Please house the fan of a window robot: air comes inward from a guide below and must leave upward along the motor. Zero is the fan axis at the duct cover's top.

Below: a foam ring, 94.6 x 88.4 x 1.5 mm, to be squeezed to 1 mm; the cover's centring ring, 88.2 mm wide, 1.8 high; screws of 2.9 mm at (±27, ±43). The air guide is 87.9 mm wide, its top at 13.4. Above: motor 35.8 x 50 mm, face at 15.2, pilot 13 mm, two M3 holes 25 apart along x. The turret's edge, 81 mm inside, starts at 15.7.

Shell posts, 6.3 mm thick, stand at (0, ±53). Six leads up to 1.7 mm must pass between post and fan on one side, three on the other. The motor's own pair leaves at (-41, 9), height 20, through a 9 mm notch in the turret. The motor weighs 160 g, and parcels get dropped. 50,000 a year.

The motor stands on the roof while the air rises round it, so the roof is cut open there except for six bars, 2.6 mm wide, that carry the motor's seat. About 1,020 mm² stays open. On each bar stands a rib, 8 mm high, that stiffens it and steadies the can in a drop. A collar round the motor leads the air up.

It is an injection-moulded ABS bowl, 92 mm across, with 1.8 mm walls. Feet 1 mm high at the screws stop on the cover and set the foam's squeeze, however hard the screws are driven.

Between bowl and shell posts there is room for a channel only 2 mm wide, so the leads stack upright in it. Two barbs on each side shut them in. Each barb has an opening beneath it, through which the mould's core reaches its underside without a slide. A fork on the roof lines the motor's leads up with the notch.

CAD program (CadQuery, mm):

```python
"""Fan housing. The air comes in along the air guide's vanes under the roof, and rises between six ribs along the motor.
Heights count from the window's glass: the duct cover's top, which is the brief's zero, lies at 42.8."""

import math
import cadquery as cq

WALL = 1.8
RIB = 1.2
ROOT = 0.7  # radius where a wall, rib or post meets its floor
DRAFT, SHUT_OFF = 0.6, 3  # the last is for faces where the mould's halves shut on each other
ENDS = (180, 0)  # turns about the fan axis that put a feature on both sides
CLEAR = 3.3
SCREW_HOLE = 3.4
POST_R = 3
FAN_LEAD_Y, FAN_LEAD_Z = 9, 62.6
DUCT_Z = 41
FAN_SCREWS = [(sx * 27, sy * 43) for sx in (1, -1) for sy in (1, -1)]
COVER_Z = DUCT_Z + WALL
BOWL_R = 46
BOWL_FILLET = 3.5
FLANGE_R = 47.3
ROOF_Z = 58
GASKET_GAP = 1
THROAT_R, THROAT_Z = 27, 72
CHANNEL_Y, CHANNEL_W, CHANNEL_L, CHANNEL_WALL, CLIP_X, CLIP_Z = 47.1, 2, 30, 1.4, 12, 56.8  # for the leads, on both sides of the fan housing
VANES = 6
FAN_D = 35.8
FAN_PILOT = 13
FAN_HOLES = 25


def slope(height, draft=DRAFT):
    """How far a drafted wall leans over that height."""
    return height * math.tan(math.radians(draft))


def both_ends(points):
    return [(s * x, s * y) for s in (-1, 1) for x, y in points]


def level(z, normal=1):
    return cq.Workplane(cq.Plane((0, 0, z), (1, 0, 0), (0, 0, normal)))


def turned(points):
    """Revolves an upright section through (radius, height) points; a third number rounds that corner."""
    section = cq.Sketch().polygon([p[:2] for p in points + points[:1]])
    for r, z, radius in (p for p in points if len(p) == 3):
        section = section.reset().vertices(cq.selectors.NearestToPointSelector((r, z, 0))).fillet(radius)
    return cq.Workplane("XZ").placeSketch(section).revolve(360, (0, 0, 0), (0, 1, 0))


FLANGE_Z = COVER_Z + GASKET_GAP
CLIPS = [(sx * CLIP_X, sy * CHANNEL_Y) for sx in (1, -1) for sy in (1, -1)]


def clip_window():
    """The room under each barb, down through the channel's floor; its back lies in the channel's wall, and its three free sides lean."""
    height = CLIP_Z - FLANGE_Z
    lean, back = slope(height, SHUT_OFF), slope(height)
    width, depth, y = 3, CHANNEL_W / 2 + 0.25, CHANNEL_Y - 0.05
    return (
        level(FLANGE_Z)
        .moveTo(0, y - lean)
        .rect(width + 2 * lean, depth + lean + back, centered=(True, False))
        .workplane(offset=height)
        .moveTo(0, y)
        .rect(width, depth, centered=(True, False))
        .loft(ruled=True)
    )


lean, inner_r, half, floor = slope(ROOF_Z - FLANGE_Z), BOWL_R - WALL, CHANNEL_W / 2, FLANGE_Z + WALL
housing = turned([
    (0, ROOF_Z), (BOWL_R - lean, ROOF_Z, BOWL_FILLET), (BOWL_R, floor, ROOT), (FLANGE_R, floor), (FLANGE_R, FLANGE_Z),
    (inner_r, FLANGE_Z), (inner_r - lean, ROOF_Z - WALL, BOWL_FILLET - WALL), (0, ROOF_Z - WALL),
])

flange = level(FLANGE_Z).rect(CHANNEL_L, 2 * (CHANNEL_Y + half + CHANNEL_WALL))
slot_w = 2 * POST_R + 1.6
for x, y in FAN_SCREWS:
    flange = flange.moveTo(0.96 * x, 0.96 * y).slot2D(0.08 * math.hypot(x, y) + slot_w, slot_w, math.degrees(math.atan2(y, x)))
flange = flange.extrude(WALL).cut(level(FLANGE_Z).circle(BOWL_R).extrude(WALL))
housing = housing.union(flange)

# A channel on each side keeps the leads from the case screws' posts; two barbs shut them in
channels = (
    level(floor)
    .pushPoints(both_ends([(0, CHANNEL_Y + half + CHANNEL_WALL / 2 - 0.05)]))
    .rect(CHANNEL_L, CHANNEL_WALL + 0.1)
    .pushPoints([(x, y - math.copysign(half + 1.6, y)) for x, y in CLIPS])
    .rect(RIB + 0.2, 3)
    .extrude(ROOF_Z - floor, taper=DRAFT)
)
housing = housing.union(channels)
barb = (
    cq.Workplane("YZ", origin=(-1.4, 0, 0))
    .polyline([
        (CHANNEL_Y + out, z)
        for out, z in [(0, CLIP_Z), (half + 0.3, CLIP_Z), (half + 0.3, ROOF_Z), (half - 0.1, ROOF_Z), (0, CLIP_Z + 0.4)]
    ])
    .close()
    .extrude(2.8)
)
window = clip_window()
for x in (CLIP_X, -CLIP_X):
    for end in ENDS:
        housing = housing.union(barb.translate((x, 0, 0)).rotate((0, 0, 0), (0, 0, 1), end))
        housing = housing.cut(window.translate((x, 0, 0)).rotate((0, 0, 0), (0, 0, 1), end))

# A fork holds the fan's leads in line with the turret's notch
fork_gap = 3 + RIB + 0.1
fork = (
    level(ROOF_Z)
    .pushPoints([(-37, FAN_LEAD_Y - fork_gap / 2), (-37, FAN_LEAD_Y + fork_gap / 2)])
    .rect(7, RIB + 0.1)
    .extrude(FAN_LEAD_Z + 1.6 - ROOF_Z, taper=DRAFT)
)
housing = housing.union(fork)

post = cq.Solid.makeCone(POST_R, POST_R - slope(GASKET_GAP), GASKET_GAP)
posts = level(FLANGE_Z, -1).pushPoints(FAN_SCREWS).eachpoint(lambda loc: post.moved(loc), True)
housing = housing.union(posts)  # stops, which set the gasket's squeeze
housing = housing.cut(level(COVER_Z).pushPoints(FAN_SCREWS).circle(CLEAR / 2).extrude(floor - COVER_Z))

throat = turned([
    (THROAT_R, ROOF_Z - 0.3), (THROAT_R + 3, ROOF_Z - 0.3), (THROAT_R + 3, ROOF_Z),
    (THROAT_R + 1.8, ROOF_Z, ROOT), (THROAT_R + 1.6, THROAT_Z), (THROAT_R + 0.2, THROAT_Z),
])
notches = level(THROAT_Z, -1).pushPoints(both_ends([(THROAT_R + 1, 0)])).rect(6, 10).extrude(4, taper=5)
housing = housing.union(throat).cut(notches)

openings = (
    level(ROOF_Z - WALL)
    .circle(THROAT_R - 0.4)
    .circle(FAN_D / 2 + 0.6)
    .extrude(WALL)
    .cut(level(ROOF_Z - WALL).polarArray(THROAT_R - 4, 30, 360, VANES).rect(14, 2.6).extrude(WALL))
)
housing = housing.cut(openings)

vane_l = THROAT_R + 0.8 - FAN_D / 2 - 0.2
vanes = (
    level(ROOF_Z)
    .polarArray(FAN_D / 2 + 0.2 + vane_l / 2, 30, 360, VANES)
    .rect(vane_l, 1.5)
    .extrude(8, taper=DRAFT)
)
housing = housing.union(vanes)

housing = (
    housing.copyWorkplane(level(ROOF_Z))
    .pushPoints([(0, 0)])
    .cskHole(FAN_PILOT + 0.1, FAN_PILOT + 0.1 + 2 * 0.4, 90)
    .pushPoints(both_ends([(FAN_HOLES / 2, 0)]))
    .hole(SCREW_HOLE)
)

result = housing
```
